Job: hold a pair of angular contact bearings in the steel bearing block of an electric cylinder. When the cylinder is pushed, the whole thrust, up to 13.5 kN, leaves the bearings' outer rings through this part and goes into the block.

Measured from the bearings' end face:
- The bearings are 47 mm outside. The inner ring, which turns, is 28.6 mm across at this face; the outer ring begins at 29.1.
- A rotating spacer, 28 mm across, runs out through the middle.
- The block ends 10 mm from the bearings, and another housing's floor follows 0.5 mm beyond. The block has room for a bore of up to 55 mm here.

It goes in before the screw does, must tighten from the open end, and must come out again for a bearing change. Clean, greased surroundings; 360 a year.

Only 10 mm of depth is free and the full thrust has to reach the block, so a threaded ring suits better than a flange with screw heads. I choose M52 × 1.5, large enough for the 47 mm bearings to pass.

After the 1 mm chamfers about 8 mm of thread carries. With half of that as shear area, 13,500 / (π × 51 × 8 × 0.5) gives about 21 MPa, low for C45.

The 36 mm bore presses on the outer ring alone and leaves 4 mm of air round the spacer.

The ring ends flush with the block, so nothing may stand out to grip it by. Two 4 mm holes, 5 mm deep on a 43 mm circle, take a pin spanner. It is turned and threaded on the bar, and the holes are drilled in a jig.

The thrust comes and goes, which can work a thread loose. Two drops of medium-strength thread lock on the degreased thread hold the ring; no more than that, so that the pin spanner can still break it free for a bearing change.

CAD program (CadQuery, mm):

```python
"""Retainer ring. z runs toward the bearings: the block's open end lies at 115, the bearings' end face at 125."""

import cadquery as cq

LEAD_IN = 0.5
YOKE_BACK = 52
COVER_T = 12
CASE_H = 60
CASE_Z = YOKE_BACK + COVER_T
CASE_TOP = CASE_Z + CASE_H
BLOCK_PILOT = (60, 9)
BLOCK_Z = CASE_TOP - BLOCK_PILOT[1]
THRUST_Z = 125
RETAINER_M, RETAINER_BORE, RETAINER_PINS = 52, 36, (43, 4, 5)

circle, diameter, depth = RETAINER_PINS

ring = (
    cq.Workplane("XY", origin=(0, 0, BLOCK_Z))
    .circle(RETAINER_M / 2)
    .circle(RETAINER_BORE / 2)
    .extrude(THRUST_Z - BLOCK_Z)
)
ring = ring.edges("%CIRCLE").edges(cq.selectors.RadiusNthSelector(-1)).chamfer(1)
ring = ring.edges("%CIRCLE").edges(cq.selectors.RadiusNthSelector(0)).chamfer(LEAD_IN)

# for a pin spanner
pin_holes = (
    cq.Workplane("XY", origin=(0, 0, BLOCK_Z))
    .pushPoints([(circle / 2, 0), (-circle / 2, 0)])
    .circle(diameter / 2)
    .extrude(depth)
)

result = ring.cut(pin_holes)
```
